Inside a rover's lift-off hood, uprights join the sloping end walls to the bars round the top. Design that upright. The origin is the foot of the wall's outer face, on the frame's border; x is outward, z up.

- Wall: plastic sheet 1.5 thick, its outer face running from (0, 0) to (−129, 394). The upright lies flat against its inside.
- Near the top, an M4 × 6 button screw from outside holds the wall to the upright, 16 below the wall's upper edge along the slope.
- Top bar: underside at z = 394, from x = −171 to −131, with an M4 thread 7 deep at x = −145.
- Foot: an M4 thumb screw passes through, 18 up the slope, into a cleat behind. The foot must slide down in front of that cleat without touching the border.
- Load: an 11 kg hood on eight uprights, plus handling.
- Eight a year.

One bend does the whole job. A 25 mm strip follows the wall, which leans 18 degrees, and turns inward under the top bar through 72 degrees.

The weight is only 13 N for each upright, so the thread sets the thickness. In 5 mm of 5052 the wall's M4 screw finds six turns, and no nut is needed inside the hood. The same 5 mm leave an M4 × 10 with 5 mm in the top bar's 7 mm thread.

The inside radius is 7.5 mm, one and a half thicknesses, which this alloy bends without cracking. The top leg ends 12 mm past its hole. The strip starts 3 mm up the slope, so it never stands on the border. The thumb screw gets a 5.5 mm hole, because the hood comes down by hand and will not land exactly. The blank is laser-cut, and the holes are drilled after bending.

CAD program (CadQuery, mm):

```python
"""End stay."""

import cadquery as cq

SHOULDER_Z = 388
CLEAR = {3: 3.4, 4: 4.5, 5: 5.5, 6: 6.6, 8: 9.0}
FRAME_H = 230
FRAME_TOP = SHOULDER_Z + FRAME_H / 2
SILL_T = 8
SILL_Y = 618
SILL_TOP = FRAME_TOP + SILL_T
TOP_Y = 483
TOP_Z = 920
BAR_H = 15
EAVE_Z = TOP_Z - BAR_H
END_WALL = (SILL_Y - 4, TOP_Y + 2)  # from the middle to its lower and upper edge
BACKING_T = 1.5
STAY_W, STAY_T, STAY_BEND, STAY_LIFT, STAY_HEAD, STAY_EDGE = 25, 5, 7.5, 3, 16, 12
CATCH_UP = 18
EAVE_SCREW = 16


def slope(wall):
    foot, head = wall
    return cq.Vector(head - foot, 0, EAVE_Z - SILL_TOP)


def behind_wall(wall, depth, along):
    """A point in x and z from the wall's foot: depth inside its outer face, and so far up the slope from the sill."""
    way = slope(wall).normalized()
    return way.x * along - depth / way.z, way.z * along


def wall_face(wall):
    """The wall's outer face, from its foot: x along its foot, y up the slope."""
    return cq.Plane((0, 0, 0), (0, 1, 0), cq.Vector(0, 1, 0).cross(slope(wall)))


wall = END_WALL

run, _, rise = slope(wall).toTuple()
length = slope(wall).Length
way = slope(wall).normalized()

# Section of the strip, with sharp corners at the bend
foot = behind_wall(wall, BACKING_T, STAY_LIFT)
foot_inside = (foot[0] - STAY_T * way.z, foot[1] + STAY_T * way.x)
bend = behind_wall(wall, BACKING_T, length)
bend_inside = behind_wall(wall, BACKING_T + STAY_T, length - STAY_T / way.z)
end_x = run - STAY_HEAD - STAY_EDGE

stay = (
    cq.Workplane("XZ")
    .polyline([foot, bend, (end_x, rise), (end_x, rise - STAY_T), bend_inside, foot_inside])
    .close()
    .extrude(STAY_W / 2, both=True)
    .edges(cq.selectors.NearestToPointSelector((bend[0], 0, bend[1])))
    .fillet(STAY_BEND + STAY_T)
    .edges(cq.selectors.NearestToPointSelector((bend_inside[0], 0, bend_inside[1])))
    .fillet(STAY_BEND)
)

backing = cq.Workplane(wall_face(wall)).workplane(offset=-BACKING_T)
stay = stay.copyWorkplane(backing).pushPoints([(0, CATCH_UP)]).hole(CLEAR[5], STAY_T)
stay = stay.copyWorkplane(backing).pushPoints([(0, length - EAVE_SCREW)]).hole(4, STAY_T)  # M4
stay = (
    stay.copyWorkplane(cq.Workplane("XY", origin=(0, 0, rise)))
    .pushPoints([(run - STAY_HEAD, 0)])
    .hole(CLEAR[4], STAY_T)
)

result = stay
```
